This vertical shaft lets a robot's arm mast swivel ±47° and leads its cables through the joint. Four a year.

Heights in mm from the carriage's top face, up positive:

- Bearings, 25 × 37 × 7: upper from −7 to 0, lower from −79 to −72. The shaft must be held both ways along its axis.
- Mast foot: 28 bore, from 1 to 19.5, pressed on; an M5 set screw at 10.25.
- Gear: 25.04 bore, from −35 to −22, fitted from below. It is driven by a 4 × 4 × 12 key centred at −28.5, whose outer face is 15 from the axis. Opposite the key is an M4 set screw at −27.5.
- Cables of 7, 5 and 5 diameter pass through and twist with the mast.
- Loads: 115 N m bending from the mast, 133 N m at its peak; 42 N m peak torque.

Bending is greatest at the upper bearing. With 25 mm outside and a 20 mm bore the section modulus is 906 mm³, so 115 N m gives 127 MPa, and the peak of 133 N m 147 MPa. The small fillet at the step above this bearing raises that about 2.7 times, to some 400 MPa. Quenched and tempered 42CrMo4, which yields at about 750 MPa in this size, bears it. The bore leaves the three cables room to twist.

Above the bearing the shaft steps up to 28.09 mm, which presses into the foot and rests on the inner ring. The step has only a 0.3 mm fillet, so that the ring seats. A 31 mm head, 1 mm thick, holds the foot down. Below the lower bearing a 23.9 mm groove takes a circlip.

The wall is 2.5 mm, and a keyseat of the usual 2.5 mm depth would open the bore. It is sunk 1.5 mm instead. Two flats, 0.5 mm deep, receive the set screws.

Both bearing seats are turned in one chucking and ground, to keep them in line. The bore's ends are chamfered 1 mm for the cables.

The model, in CadQuery:

```python
"""Spindle."""

import cadquery as cq

lead_in = 0.5
C, c = lead_in, 0.3
interference = {6: 0.03, 12: 0.02, 14: 0.05, 18: 0.05, 28: 0.09}  # on the shaft, by its diameter
end_play = 0.1
swivel_bearing = (25, 37, 7, 28.6)  # 6805
plate_t = 4
deck_z = 103
upright_h = 71
deck_top = deck_z + plate_t
top_z = deck_top + upright_h
frame_h = top_z + plate_t
spindle_d, spindle_bore, spindle_seat_d, spindle_head_d, spindle_head_h = swivel_bearing[0], 20, 28, 31, 1  # 127 MPa at 115 N m
spindle_foot, spindle_fillet = 98, 0.3
flat_depth, flat_w = 0.5, 8
key_w, key_l, key_depth = 4, 12, 1.5  # DIN 6885 A, sunk less than usual in the spindle's wall
circlip_groove, circlip_t = 23.9, 1.2  # DIN 471 25 x 1.2
swivel_gear_z = 141
swivel_gear_t = 8
swivel_hub_l = 11
swivel_recess = (61, 6)
mast_gap = 1
foot_h = 18.5

foot_top = mast_gap + foot_h
foot_middle = mast_gap + foot_h / 2
circlip_z = deck_z - frame_h - end_play - circlip_t
spindle_seat_r = (spindle_seat_d + interference[spindle_seat_d]) / 2
spindle_r, bore_r, head_r = spindle_d / 2, spindle_bore / 2, spindle_head_d / 2
spindle_bottom = spindle_foot - frame_h
spindle_top = foot_top + spindle_head_h
swivel_screw_z = swivel_gear_t + swivel_hub_l / 2
spindle_flats = [(spindle_d / 2, swivel_gear_z + swivel_screw_z - frame_h), (spindle_seat_d / 2, foot_middle)]
key_z = swivel_gear_z + (swivel_recess[1] + swivel_gear_t + swivel_hub_l) / 2 - frame_h
key_floor = spindle_d / 2 - key_depth

spindle = (
    cq.Workplane("XZ")
    .moveTo(bore_r, spindle_bottom + 1)
    .lineTo(bore_r + 1, spindle_bottom)
    .lineTo(spindle_r - C, spindle_bottom)
    .lineTo(spindle_r, spindle_bottom + C)
    .lineTo(spindle_r, circlip_z - end_play)
    .lineTo(circlip_groove / 2, circlip_z - end_play)
    .lineTo(circlip_groove / 2, circlip_z + circlip_t)
    .lineTo(spindle_r, circlip_z + circlip_t)
    .lineTo(spindle_r, -spindle_fillet)
    .tangentArcPoint((spindle_r + spindle_fillet, 0), relative=False)
    .lineTo(spindle_seat_r - c, 0)
    .lineTo(spindle_seat_r, c)
    .lineTo(spindle_seat_r, foot_top)
    .lineTo(head_r, foot_top)
    .lineTo(head_r, spindle_top - c)
    .lineTo(head_r - c, spindle_top)
    .lineTo(bore_r + 1, spindle_top)
    .lineTo(bore_r, spindle_top - 1)
    .close()
    .revolve(360, (0, 0), (0, 1))
)
flats = (
    cq.Workplane("XZ")
    .pushPoints([(-r, z) for r, z in spindle_flats])
    .box(2 * flat_depth, flat_w, spindle_d)
)
keyway = (
    cq.Workplane(cq.Plane(origin=(key_floor, 0, key_z), xDir=(0, 0, 1), normal=(1, 0, 0)))
    .slot2D(key_l, key_w)
    .extrude(key_w)
)

result = spindle.cut(flats).cut(keyway)
```
